Please design the block that holds five capped 50 ml conical tubes upright in a round swing-out centrifuge bucket. Heights are from the bucket floor.

- Bucket: 104.4 to 105 mm bore, corner radius up to 9, rim at 125. Caps must sit above the rim.
- Tubes: 29.3 mm at most, tapering to 27.6 at the shoulder; 70° cone, 15 mm long (17 on some makes). Cap underside 102 mm above the tip; caps up to 35.5 across. Hole gauge: 29.7 to 31.6.
- On the centre line, a 4 mm steel lifting pin, 35 long, knurled over its lower 13, stands 20 proud of your top face. It sees 65 N upwards, or a 70 N sideways knock at its top.

At 4,000 x g each tube pushes down with 2.9 kN. Keep the block under 1.1 kg. It is washed with detergent and 70% ethanol, never autoclaved. We need 300 a year.

The tubes must rest on their cones: 2.9 kN over 509 mm² of projected cone is 5.6 MPa, about a tenth of cast nylon's strength. Nylon also keeps the block near 0.94 kg; aluminium would be 2.20.

Five 29.8 mm bores on a 64 mm circle leave 4.6 mm of outer wall, 7.8 mm webs and 2.1 mm between upright 35.5 mm caps. Each 70° seat runs past the tip to a 2.5 mm round end, so 17 mm cones clear too. At 99 mm deep, gauged where the seat is 6 across, even their caps stay 1.4 mm off the top face while the nylon is dry.

The block is 103 across and 136 high, which puts every cap above the rim. A 10 mm lower radius clears the bucket's corner. Cast nylon grows by about 0.5% as it takes up water from room air: a 104 mm block would reach 104.5 and jam in a 104.4 mm bucket, where this one reaches 103.5 and keeps 0.9 mm of play. The bores deepen by 0.5 mm too: from 100 deep, tubes with 17 mm cones would come to hang on their caps; from 99, those caps still clear the top face by 0.9 mm. The pin presses into a flat-bottomed socket, 3.9 mm by 15 deep; its hold against the pull and the knock is to be tested.

At 300 a year I turn the outside from rod, then mill all the bores in one set-up so their depths agree.

CAD program (FreeCAD, mm):

```python
"""Body."""

import FreeCAD as App
import Part
from FreeCAD import Vector
from math import cos, radians, sin, tan

CONE_ANGLE = 70  # included; tube and seat alike
BODY_D, BODY_H = 103, 136  # cut dry; the nylon grows by about 0.5% in room air
BASE_R = 10
EDGE_BREAK = 0.5
PLACES, PITCH_D, FIRST_PLACE = 5, 64, 90
BORE_D = 29.8
BORE_DEPTH, GAUGE_D = 99, 6  # the depth is gauged where the seat is this wide
LEAD_IN, LEAD_IN_ANGLE = 0.5, 60  # a side, included; at every mouth
SEAT_BLEND_R = 8  # between seat and wall
SEAT_END_R = 2.5  # the seat backs the tube's whole cone and ends round, clear of longer tips too
SOCKET_D, SOCKET_DEPTH = 3.9, 15
CONE_SLOPE = tan(radians(CONE_ANGLE / 2))
LEAD_IN_DEPTH = LEAD_IN / tan(radians(LEAD_IN_ANGLE / 2))
APEX_Z = BODY_H - BORE_DEPTH - GAUGE_D / 2 / CONE_SLOPE
BORES = [App.Rotation(Vector(0, 0, 1), FIRST_PLACE + i * 360 / PLACES).multVec(Vector(PITCH_D / 2, 0, 0))
         for i in range(PLACES)]


def seat_z(d):
    """Height at which the seat is d across."""
    return APEX_Z + d / 2 / CONE_SLOPE


def seat_arc(x, r, start, end):
    """Arc tangent to the seat, centred x from the bore's axis, between two angles in degrees."""
    z = seat_z(2 * x) + r / sin(radians(CONE_ANGLE / 2))
    return Part.Arc(*[Vector(x + r * cos(radians(a)), 0, z + r * sin(radians(a)))
                      for a in (start, (start + end) / 2, end)])


seat_end = seat_arc(0, SEAT_END_R, -90, -CONE_ANGLE / 2)
seat_blend = seat_arc(BORE_D / 2 - SEAT_BLEND_R, SEAT_BLEND_R, -CONE_ANGLE / 2, 0)
wall = Part.makePolygon([
    seat_blend.EndPoint,
    Vector(BORE_D / 2, 0, BODY_H - LEAD_IN_DEPTH),
    Vector(BORE_D / 2 + LEAD_IN, 0, BODY_H),
    Vector(0, 0, BODY_H),
    seat_end.StartPoint,
])
section = Part.Wire([
    seat_end.toShape(),
    Part.makeLine(seat_end.EndPoint, seat_blend.StartPoint),
    seat_blend.toShape(),
    *wall.Edges,
])
bore = Part.Face(section).revolve(Vector(0, 0, 0), Vector(0, 0, 1), 360)

body = Part.makeCylinder(BODY_D / 2, BODY_H)
body = body.makeFillet(BASE_R, [min(body.Edges, key=lambda e: e.CenterOfMass.z)])
body = body.makeChamfer(EDGE_BREAK, [max(body.Edges, key=lambda e: e.CenterOfMass.z)])
for place in BORES:
    body = body.cut(bore.translated(place))

# Socket for the pin
body = body.cut(Part.makeCylinder(SOCKET_D / 2, SOCKET_DEPTH, Vector(0, 0, BODY_H - SOCKET_DEPTH)))
body = body.cut(Part.makeCone(SOCKET_D / 2, SOCKET_D / 2 + LEAD_IN, LEAD_IN_DEPTH,
                              Vector(0, 0, BODY_H - LEAD_IN_DEPTH)))

result = body
Part.show(result)
```
